- Lower rear half of an indoor robot's light shell, with a window for a scanner.
- Datum: robot's middle, top of the base plate; x aft, z up.
- Base plate: M4 screws from below at (30, ±212), (128, ±212) and (328, ±70), reaching 5 mm up.
- The upper shell sits at z 57, with bosses for 2.9 mm screws at (100, ±211) and (175, ±150). It overhangs the window.
- Side panels lie on flat flanks at y ±222, each with a 2.9 mm screw from inside at x 28, z 27.
- Scanner at x 272: a 56 mm square base, z 0 to 27; a 56 mm round head, z 27 to 54. It must see aft, and 20 degrees past square on each side.
- 16 mm panel button at x 150, z 37, y -222.
- A bumper's inner face is at x 358. The front half begins at x 0.
- IP22; carries only the shell. 100 a year.

A thin shell 444 mm wide with ledges, feet and holes would need a large mould; for 100 a year I print it in PA12 powder, then fill and paint it.

The wall is 2.5 mm throughout, open below. Aft of x 186 the top drops to z 31, which leaves a 26 mm window under the upper shell. The window's front wall is 86 mm forward of the scanner's axis and reaches 222 mm to each side, so the view reaches atan(86 / 222) = 21 degrees past square. The head comes up through a 59 mm hole, 1.5 mm clear all round. A bare hole would miss IP22: the upper shell ends at x 332, so its drips land on the flat ledge, and with the tail tilted up 15 degrees they would run into the open ring. So a kerb stands round the hole, 2.5 mm thick and 3 mm high, up to z 34. At that tilt the drips land 26 x tan 15 = 7 mm forward of the upper shell's edge, at x 325. The kerb reaches aft only to x 304, so they meet it from outside and run round it. The head's upper 20 mm look out over it.

Forward of the window a 19 mm rim carries the upper shell, with four 3.2 mm holes. Six feet, 17 mm square and 10 mm high, take threaded inserts for the base plate's screws.

The tail ends at x 338, 20 mm short of the bumper, and its corners slant at 35 degrees. The front edge stops 0.3 mm short of the middle, as half of the seam. The button has a 16.2 mm hole.

The part in build123d (millimetres):

```python
"""Tail skirt. The top of the base plate is at z = 205 here, so z is 205 more than in the brief."""

from collections import namedtuple
from math import dist, radians, tan
from build123d import *

ENDS = SIDES = (-1, 1)
SKIRT_Z = 205
WALL = 2.5
LEDGE_Z = 236
WAIST_Z = 262
FLANK = 222
SEAM = 0.3
Hood = namedtuple("Hood", "tip corner shoulder brow roof slot skirt bumper")
TAIL = Hood(tip=332, corner=138, shoulder=248, brow=298, roof=228, slot=186, skirt=338, bumper=368)
CORNER_R = 10
SKIRT_CORNER = 131
SKIRT_ANGLE = 35
SKIRT_R = 44
RIM_W = 19
BOSS_H = 10
TAPPING_CLEAR = 3.2
INSERT_HOLE = 5
PANEL_BOLTS = [(28, 232), (58, 312)]
BUTTON_AT = (150, 242)
BUTTON_HOLE = 16
LIDAR_X = 272
LIDAR_HEAD_D = 56
KERB_H = 3


def both(points):
    """Each point and its twin across the middle."""
    return [(x, side * y) for x, y in points for side in SIDES]


def corners_at(sketch, points):
    return [v for v in sketch.vertices() if any(dist((v.X, v.Y), p) < 0.01 for p in points)]


def flank_plane(side, inset=0.0):
    """A flank seen from the near side: x along the robot, y up, z toward -y."""
    return Plane.XZ.offset(-side * (FLANK - inset))


def shell_plan(tip, corner, shoulder, corner_r, shoulder_r, inset):
    with BuildSketch(mode=Mode.PRIVATE) as plan:
        Polygon((-30, -FLANK), (shoulder, -FLANK), (tip, -corner), (tip, corner), (shoulder, FLANK), (-30, FLANK), align=None)
        fillet(corners_at(plan, both([(shoulder, FLANK)])), shoulder_r)
        fillet(corners_at(plan, both([(tip, corner)])), corner_r)
        if inset:
            offset(amount=-inset, kind=Kind.INTERSECTION)
    return plan.sketch


def skirt_shoulder(size):
    return size.skirt - (FLANK - SKIRT_CORNER) * tan(radians(SKIRT_ANGLE))


def skirt_plan(size, inset=0.0):
    return shell_plan(size.skirt, SKIRT_CORNER, skirt_shoulder(size), SKIRT_R, CORNER_R, inset)


def waist_bolts(size):
    return both([(100, FLANK - 11), (size.slot - 11, 150)])


def skirt_bolts(size):
    return both([(30, FLANK - 10), (128, FLANK - 10), (size.skirt - 10, 70)])


def skirt_body(size, inset=0.0):
    """The skirt's outer body with the scan slot taken out, or the room inside it."""
    with BuildPart(mode=Mode.PRIVATE) as body:
        with BuildSketch(Plane.XY.offset(SKIRT_Z)):
            add(skirt_plan(size, inset))
        extrude(amount=WAIST_Z - SKIRT_Z - inset)
        with Locations((size.slot - inset, 0, LEDGE_Z - inset)):
            Box(size.skirt, 3 * FLANK, WAIST_Z, align=(Align.MIN, Align.CENTER, Align.MIN), mode=Mode.SUBTRACT)
    return body.part


def skirt_shell(size):
    with BuildPart(mode=Mode.PRIVATE) as skirt:
        add(skirt_body(size))
        add(skirt_body(size, WALL), mode=Mode.SUBTRACT)
        with BuildSketch(Plane.XY.offset(WAIST_Z)):
            RectangleRounded(2 * (size.slot - RIM_W), 2 * (FLANK - RIM_W), CORNER_R)
            with Locations(*waist_bolts(size)):
                Circle(TAPPING_CLEAR / 2)
        extrude(amount=-WALL, mode=Mode.SUBTRACT)
        with BuildSketch(Plane.XY.offset(LEDGE_Z)):  # kerb that keeps drips out of the scanner's hole
            with Locations((LIDAR_X, 0)):
                Circle(LIDAR_HEAD_D / 2 + 1.5 + WALL)
        extrude(amount=KERB_H)
        with BuildSketch(Plane.XY.offset(LEDGE_Z + KERB_H)):
            with Locations((LIDAR_X, 0)):
                Circle(LIDAR_HEAD_D / 2 + 1.5)
        extrude(amount=-KERB_H - WALL, mode=Mode.SUBTRACT)
        with BuildSketch(Plane.XY.offset(SKIRT_Z)):  # feet for the inserts
            with Locations(*skirt_bolts(size)):
                RectangleRounded(17, 17, 2)
                Circle(INSERT_HOLE / 2, mode=Mode.SUBTRACT)
        extrude(amount=BOSS_H)
        for side in SIDES:
            with BuildSketch(flank_plane(side, WALL / 2)):
                with Locations(PANEL_BOLTS[0]):
                    Circle(TAPPING_CLEAR / 2)
            extrude(amount=WALL, both=True, mode=Mode.SUBTRACT)
        split(bisect_by=Plane.YZ.offset(SEAM), keep=Keep.TOP)
    return skirt.part


with BuildPart() as skirt:
    add(skirt_shell(TAIL))
    with BuildSketch(flank_plane(-1)):
        with Locations(BUTTON_AT):
            Circle(BUTTON_HOLE / 2 + 0.1)  # 16 mm panel cut-out
    extrude(amount=-WALL, mode=Mode.SUBTRACT)

result = skirt.part
```
